- Closes the back of a small driverless tugger's cabinet. Datum: floor level on the centreline, seen from behind, left positive.
- Sits between two 1.5 mm side flanges whose edges are 380 mm apart. It runs from 25 mm above the floor to the lid's underside at 597.5 mm, and the shut lid rests on it.
- A battery pack 278 mm wide slides out through it, between heights 220 and 432 mm.
- A door covers that way out. Its four M5 screws sit at ±161 mm, at heights 245 and 410 mm.
- A tow hitch plate 84 mm wide, with its top at 127 mm, stands through it.
- Three controls with 22 mm barrels: at +160 mm, heights 525 and 480 mm; at -160 mm, height 560 mm.
- Indoors, handled daily. 60 a year.

The panel is a flat sheet with many openings, so I laser cut it from 1.5 mm DC01, the same thickness as the flanges it meets, and fold it once. At 379.7 mm wide it leaves 0.15 mm a side for a butt weld.

The top 10 mm folds inward. That stiffens the edge above the large opening and gives the lid a flat seat.

The battery opening is 300 x 221 mm, from 219 to 440 mm high. The pack clears it by 11 mm a side, and the sill lies 1 mm under the pack's base. The notch for the hitch is 92 mm wide and reaches 131 mm, 4 mm clear of the plate at its sides and top. Corners are rounded to 5 mm.

The sheet is too thin for two full M5 threads, so the door's holes are 6.4 mm, for pressed-in nuts. The controls get 22.3 mm. Hands reach through here, so the cut edges, except at the round holes, are broken by 0.3 mm.

The part in CadQuery (millimetres):

```python
"""Rear panel."""

import cadquery as cq

HALF = 210  # half the body's width
DEPTH = 210  # of the cabinet
HEIGHT = 600
SKIRT_Z = 25
SKIN = 1.5
LID_T = 2.5
RIM_Z = HEIGHT - LID_T
RETURN = 20  # rear flanges of the wrap
LIP = 10  # top flanges under the lid
WELD_GAP = 0.15
EDGE = 0.3  # the cut edges of the large panels are broken by brushing
DOOR_W = 300
DOOR_Z0 = 219
DOOR_Z1 = 440
DOOR_SCREWS = [(x, z) for x in (-161, 161) for z in (245, 410)]
HITCH_NOTCH = (92, 131)  # width and top of the opening round the hitch
SOCKET_X, SOCKET_Z, SWITCH_Z = 160, 525, 480  # charge socket and main switch
TOW_Z = 560  # the brake release, on the other side, under the thumb of a hand on the corner
CONTROL_HOLE = 22.3
CLINCH_HOLE = {4: 5.4, 5: 6.4}


def is_cut_edge(edge):
    """True for the edges along the sheet's outline and openings, not those across its thickness or along the bend."""
    c = edge.Center()
    across = abs(edge.Length() - SKIN) < 1e-4
    along_bend = abs(c.x) < 1 and c.y > DEPTH - LIP / 2 and c.z > RIM_Z - LIP
    return not across and not along_bend


# the skin and its top lip, bent to an inside radius of SKIN
panel = (
    cq.Workplane("YZ")
    .moveTo(DEPTH, SKIRT_Z)
    .lineTo(DEPTH, RIM_Z - 2 * SKIN)
    .tangentArcPoint((DEPTH - 2 * SKIN, RIM_Z), relative=False)
    .lineTo(DEPTH - LIP, RIM_Z)
    .lineTo(DEPTH - LIP, RIM_Z - SKIN)
    .lineTo(DEPTH - 2 * SKIN, RIM_Z - SKIN)
    .tangentArcPoint((DEPTH - SKIN, RIM_Z - 2 * SKIN), relative=False)
    .lineTo(DEPTH - SKIN, SKIRT_Z)
    .close()
    .extrude(HALF - RETURN - WELD_GAP, both=True)
)

door = (
    cq.Workplane("XZ", origin=(0, DEPTH, (DOOR_Z0 + DOOR_Z1) / 2))
    .rect(DOOR_W, DOOR_Z1 - DOOR_Z0)
    .extrude(SKIN)
    .edges("|Y")
    .fillet(5)
)
notch = (
    cq.Workplane("XZ", origin=(0, DEPTH, 0))
    .rect(HITCH_NOTCH[0], 2 * HITCH_NOTCH[1])
    .extrude(SKIN)
    .edges("|Y")
    .fillet(5)
)
panel = panel.cut(door).cut(notch)
panel = panel.edges().filter(is_cut_edge).chamfer(EDGE)

# Round holes stay square, for their clinch nuts and studs.
screws = (
    cq.Workplane("XZ", origin=(0, DEPTH, 0))
    .pushPoints(DOOR_SCREWS)
    .circle(CLINCH_HOLE[5] / 2)
    .extrude(SKIN)
)
controls = (
    cq.Workplane("XZ", origin=(0, DEPTH, 0))
    .pushPoints([(SOCKET_X, SOCKET_Z), (SOCKET_X, SWITCH_Z), (-SOCKET_X, TOW_Z)])
    .circle(CONTROL_HOLE / 2)
    .extrude(SKIN)
)

result = panel.cut(screws).cut(controls)
```
